Four of these a year join the track units to the frame of a 16 t subsea crawler, two to each side. The track units must come off for service.

Take the centre of the joint face as datum, y along the vehicle and z up. On the frame's side, a 6061 box 200 square with walls of 20 ends on your part, centred on the datum, and is welded to it. The box is sealed, and your part closes its end against the sea, down to 300 m. On the track's side is a steel plate 25 thick, which is free from z -205 to z +198, where the end washers of the axles begin. It has M20 threads at y ±50 and ±150, z ±165, and 16 mm dowels, ground to m6, at y ±160, z +130 that stand 20 proud.

With the vehicle parked on deck, each joint carries a quarter of 157 kN. That force acts at the middle of the track, 203 outboard of the joint face. Salt water, mud and paint.

Each joint takes 39 kN of shear and 39 x 0.203 = 7.9 kNm. A flat plate does this, laser-cut from 6061-T6 so that it welds to the box: 400 x 390 x 20, with corners of 30.

The moment pulls one row of four bolts, and presses the plate on the steel under the box's far wall, 165 + 90 = 255 away. The row takes 7.9 / 0.255 = 31 kN, or 8 kN a bolt. That row lies 65 outside the box's wall, which leaves room for a socket. It bends the plate to 31,000 x 65 / (400 x 20² / 6) = 76 MPa, about two thirds of what the weld leaves. This sets the thickness. At 300 m the sea presses the plate into the box's 160 mouth with 3 MPa, and bends it to 0.31 x 3 x 160² / 20² = 60 MPa.

The bolt holes are 22, so the bolts only clamp. The two dowel holes locate the track. At 16.00 they would be up to 0.018 too tight for the m6 dowels, and the track would stick on them. They are 16.5, so that the track slides off in cold and heat too. The outer dowels of a side's two plates are 1520 apart, and over that length 20 degrees move the aluminium frame 0.35 more than the steel track. Holes of 16.5 leave 0.48 for this; 16.2 would leave only 0.18. The model shows the finished holes. The laser cuts them at 13, and they are bored and reamed after the plates are welded on, through one jig for both plates of a side. That leaves 1.75 a side to take up what the welding shifts; holes cut at 16.00 would leave only 0.25. If the dowels take all the shear, they see 97 MPa and the plate 61 MPa of bearing. At 20 thick, the plate is flush with the dowels' ends.

The model, in CadQuery:

```python
"""Track pad, drawn flat: x is the brief's y, y is its z, and the thickness runs along z from 0. Either face can be the joint face."""

import cadquery as cq

PLATE = 20
CLEAR = {3: 3.2, 5: 5.5, 6: 6.6, 8: 9, 10: 11, 12: 13.5, 16: 17.5, 20: 22}

PAD_SIZE = (400, 390)
PAD_BOLTS = [(x, y) for x in (-150, -50, 50, 150) for y in (-165, 165)]
PAD_DOWELS = [(-160, 130), (160, 130)]
DOWEL_HOLE = 16.5  # as finished, free of the 16 m6 dowels: laser-cut at 13, then bored and reamed through a jig after welding

result = (
    cq.Workplane("XY")
    .box(*PAD_SIZE, PLATE, centered=(True, True, False))
    .edges("|Z")
    .fillet(30)
    .faces(">Z")
    .workplane(origin=(0, 0, PLATE))
    .pushPoints(PAD_BOLTS)
    .hole(CLEAR[20])
    .pushPoints(PAD_DOWELS)
    .hole(DOWEL_HOLE)
)
```
